- Holds the end of a cable chain behind a carriage's upright plate. Two carriages use the same part, each with its own chain.
- Datum: the plate's back face, at the carriage's centre, level with the underside of the chain's bracket; x right, y to the rear.
- The plate has M4 threads at x = ±62, 13 and 39 mm below the datum.
- Chain brackets, M4: at x = −32, y = 92 and 128 on one carriage; at x = 4, y = 44 and 58 on the other.
- A drive block on the plate, x = −34 to 37, reaches up to 40 mm below the datum.
- An air valve stands on top, held from below by M3 screws at x = 11 and 39, y = 156.
- A proximity switch (M3, x = 66.5 and 74.5, y = 70) looks at an M6 screw head on the other carriage's shelf, at x = −74.
- Motor cables pass down through it.
- Mains cables for the heaters run above it, so it is earthed by a wire of its own, under an M4 screw from above at x = 30, y = 16.
- Load: about 20 N at the chain. 240 a year.

One bend makes a shelf with its own flange. I use 3 mm S235, laser cut, folded and powder coated: 160 mm wide, 170 mm deep, with a 46 mm flange down the plate.

With 20 N at y = 128 the bending stress is 20 × 128/(160 × 3²/6) = 11 MPa, and the shelf dips about 0.2 mm. The thickness also gives the switch's M3 screws a usable thread.

The flange must reach past the lower screws, which takes it below the top of the drive block. A notch 100 mm wide and 10 mm high in its lower edge clears the block by 4 mm.

Both chains' patterns are cut in every shelf as 5.4 mm holes. The pair in use gets self-clinching M4 nuts, so nobody has to hold a nut underneath. The switch's threads and the target's hole are also in both. A 30 mm hole at y = 96 takes the motor cables through a grommet.

The earth screw has its M4 thread in the shelf itself. Powder coat insulates, so the thread and a 10 mm circle round it on the top face are masked and stay bare.

The model, in CadQuery:

```python
"""Chain shelf."""

import cadquery as cq

SIDES = (-1, 1)


def local(place, seats):
    """Seats as the piece that stands at place sees them."""
    return [(a - place[0], b - place[1]) for a, b in seats]


CLEARANCE = {3: 3.4, 4: 4.5, 5: 5.5, 6: 6.6}  # ISO 273
CLINCH = {3: (4.2, 6.3, 1.5), 4: (5.4, 7.9, 2)}  # self-clinching nuts: hole, body, height
BEAM_Y = -90
X_CHAIN = dict(w=56, h=28, r=70, high=275)
PITCH_CHAIN = dict(w=34, low=75)
AT_X_CHAIN = (-747, 14, 1148)
AT_PITCH_CHAIN = (35, -45)  # turned by half a turn

# Two screws at the end of the X chain's upper run, two at the end of the pitch chain's lower run
X_CHAIN_SCREWS = [(AT_X_CHAIN[0] + X_CHAIN["high"] - 10, AT_X_CHAIN[1] + s * (X_CHAIN["w"] / 2 - 10)) for s in SIDES]
PITCH_CHAIN_SCREWS = [(AT_PITCH_CHAIN[0] - (PITCH_CHAIN["low"] - 10), AT_PITCH_CHAIN[1] - s * (PITCH_CHAIN["w"] / 2 - 10))
                      for s in SIDES]
HEAD_X, HEAD_PITCH = -450, 416
CARRIAGES = [HEAD_X + k * HEAD_PITCH for k in (0, 1)]
EAR_OUT = 4
SADDLE = (136, 10, 104)
BLUE_PLATE = (160, 8, 150)
FACE_Y = BEAM_Y - EAR_OUT - SADDLE[1]  # the front of the carriage's upright plate, called the blue plate here
BLUE_BACK = FACE_Y + BLUE_PLATE[1]
SHELF_Z = AT_X_CHAIN[2] + X_CHAIN["r"] - X_CHAIN["h"] / 2
SHELF, SHELF_T = (160, 170, 46), 3
SHELF_WAY, SHELF_WAY_D = (0, 0), 30  # for the pitch motor's cables
SHELF_SCREWS = [(s * 62, z) for s in SIDES for z in (1165, 1191)]

# On the shelf, in its own frame
SHELF_EARTH = [(30, 16)]
LIFT_VALVE_SCREWS = [(25 + s * 14, 156) for s in SIDES]
SENSOR_SCREWS = [(69.5 - y, 70) for y in (-5, 3)]
PITCH_TARGET = [(-74, 70)]  # a screw's head on carriage 2, 1.5 from the switch at the stop


def make_chain_shelf():
    # Behind each blue plate: carries a chain's end and the lift valve
    w, deep, flange = SHELF
    t = SHELF_T
    section = [(deep, 0), (0, 0), (0, -flange), (t, -flange), (t, -t), (deep, -t)]
    notch = (
        cq.Workplane("XY")
        .box(100, t, 20, centered=(True, False, True))
        .edges("|Y")
        .fillet(3)
        .translate((0, 0, -flange))
    )
    chain_screws = (local((CARRIAGES[0], BLUE_BACK), X_CHAIN_SCREWS)
                    + local((CARRIAGES[1], BLUE_BACK), PITCH_CHAIN_SCREWS))
    return (
        cq.Workplane("YZ")
        .polyline(section)
        .close()
        .extrude(w / 2, both=True)
        .edges(cq.selectors.NearestToPointSelector((0, 0, 0)))
        .fillet(2 * t)
        .edges(cq.selectors.NearestToPointSelector((0, t, -t)))
        .fillet(t)
        .cut(notch)
        .copyWorkplane(cq.Workplane("XZ"))
        .pushPoints(local((0, SHELF_Z), SHELF_SCREWS))
        .hole(CLEARANCE[4], t)
        .copyWorkplane(cq.Workplane("XY"))
        .pushPoints(LIFT_VALVE_SCREWS)
        .hole(CLEARANCE[3], t)
        .pushPoints(PITCH_TARGET)
        .hole(CLEARANCE[6], t)
        .pushPoints(local((0, BLUE_BACK), [SHELF_WAY]))
        .hole(SHELF_WAY_D, t)
        .pushPoints(chain_screws)
        .hole(CLINCH[4][0], t)
        .pushPoints(SENSOR_SCREWS)
        .hole(3, t)
        .pushPoints(SHELF_EARTH)
        .hole(4, t)
    )


result = make_chain_shelf()
```
